- A loading robot drives itself along its track by a pinion; this part is what the pinion climbs along.
- Pinion: module 4, 24 teeth, 20°, face 34 mm wide. Its axis is 48 mm above the pitch line.
- Travel: 1,130 mm to either side of the middle.
- Support: an upright steel bar, 15 mm thick, along one side. It has nine M10 threads at a pitch of 300 mm, 24 mm below the pitch line.
- On the other side the robot's drive plate passes, 35 mm from the supporting bar.
- Force: 4.7 kN rated, 9 kN peak, in both directions.
- Outdoors, dusty, oiled by hand. 60 a year.

The part needs straight teeth over 2,260 mm of travel and nothing standing out on its free side.

It is bright C45 bar, 30 x 45 mm, sawn, milled to a height of 44 mm, toothed, straightened, drilled and oiled. Teeth on one side free the stress in drawn bar and bow it, so it is straightened before the holes are drilled. There are 198 teeth of module 4, so it is 198 x 12.566 = 2,488 mm long. At each end of the travel 114 mm remain beyond the pinion's axis.

With a form factor of 0.48, the peak force bends one tooth with 9,000 / (30 x 4 x 0.48) = 156 MPa, which C45 bears without hardening. The gaps are cut 0.1 mm wider than half a pitch, for backlash.

The width of 30 mm leaves 5 mm to the passing drive plate. The nine M10 screws are therefore countersunk flush. Their cones end 7.8 mm below the tooth roots, so the teeth keep solid metal under them. Each screw holds 1 kN of the peak force.

The part in CadQuery (millimetres):

```python
"""Rack. Runs along z with its teeth up y.

The origin is the rack's middle: the pitch line lies at y = 18, and the supporting bar is on the +x side."""

import math
import cadquery as cq

CLEAR = {4: 4.5, 5: 5.5, 6: 6.6, 8: 9, 10: 11, 12: 13.5, 16: 17.5, 20: 22}
RACK_MODULE = 4
RACK_TEETH = 198
RACK_WIDTH = 30
RACK_BACK = 40
RACK_LENGTH = RACK_TEETH * RACK_MODULE * math.pi


def rack_screws():
    return [k * 300 for k in range(-4, 5)]


height, step, lean = RACK_BACK + RACK_MODULE, RACK_MODULE * math.pi, math.tan(math.radians(20))
line = height / 2 - RACK_MODULE
gap = [
    (line + up, side * (step / 4 + 0.05 + up * lean))
    for up, side in ((RACK_MODULE, -1), (-1.25 * RACK_MODULE, -1), (-1.25 * RACK_MODULE, 1), (RACK_MODULE, 1))
]

profile = [(-height / 2, -RACK_LENGTH / 2), (height / 2, -RACK_LENGTH / 2)]
for k in range(RACK_TEETH):
    middle = (k + 0.5) * step - RACK_LENGTH / 2
    profile += [(y, middle + z) for y, z in gap]
profile += [(height / 2, RACK_LENGTH / 2), (-height / 2, RACK_LENGTH / 2)]

rack = cq.Workplane("YZ").workplane(offset=-RACK_WIDTH / 2).polyline(profile).close().extrude(RACK_WIDTH)

screw_face = cq.Plane(origin=(-RACK_WIDTH / 2, -6, 0), xDir=(0, 0, 1), normal=(-1, 0, 0))
result = (
    rack.copyWorkplane(cq.Workplane(screw_face))
    .pushPoints([(z, 0) for z in rack_screws()])
    .cskHole(CLEAR[10], 2.24 * 10, 90)
)
```
